- The pad lies between an optical disc and the rotating chuck that drives it during lacquering, curing or inspection.
- Disc: 120 mm across, 16 g, 15 mm hole. It may be touched only inside 33 mm.
- Chuck: flat land 32 mm across round a 14.9 mm centring pin. The disc's underside must lie 1 mm above this land.
- Vacuum of 0.6 bar arrives through three 4 mm ports, 10 mm from the axis, at 90°, 210° and 330°.
- Hardest duty: from rest to 5,000 rpm in 0.5 s, without slip.
- Two of the five chucks in each machine have no vacuum and turn at only 300 rpm.
- The pad meets UV lacquer and must not mark the disc.
- 400 a year.

Spinning up the disc takes ½ × 0.016 kg × 0.06² m² × 1,047 rad/s² = 0.03 N m. Friction has to supply it inside a 32 mm circle.

The pad is die cut from 1 mm self-adhesive silicone sheet, which grips the disc softly and needs no other fastening. It is a ring of 32 mm with a 15 mm hole.

Three curved slots, 4 mm wide on an 11.5 mm radius, spread the vacuum. Together they open 230 mm², so 0.6 bar pulls with 14 N. With a friction coefficient of 0.8 that drives 14 × 0.8 × 0.0115 = 0.13 N m, four times the need.

Between the slots 4 mm of rubber remains; the sealing lips are 2 mm wide inside and 2.5 mm outside. The inner lip covers part of each port's mouth, but the rest opens into the slot. The same pad fits the chucks without vacuum.

The model, in build123d:

```python
"""Chuck pad. Vacuum in its slots, 14 N at 0.6 bar, drives the disc with 0.13 N m; 5,000 rpm in half a second takes 0.03."""

from build123d import *

DISC_HOLE = 15
LAND_D = 32
PAD_SLOT, PAD_PORTS, RUBBER_T = (11.5, 80, 4), (90, 210, 330), 1  # chuck pad
CUT = Mode.SUBTRACT

r, sweep, width = PAD_SLOT
with BuildPart() as pad:
    with BuildSketch():
        Circle(LAND_D / 2)
        Circle(DISC_HOLE / 2, mode=CUT)
        for port in PAD_PORTS:
            SlotArc(Edge.make_circle(r, start_angle=port - sweep / 2, end_angle=port + sweep / 2), width, mode=CUT)
    extrude(amount=RUBBER_T)

result = pad.part
```
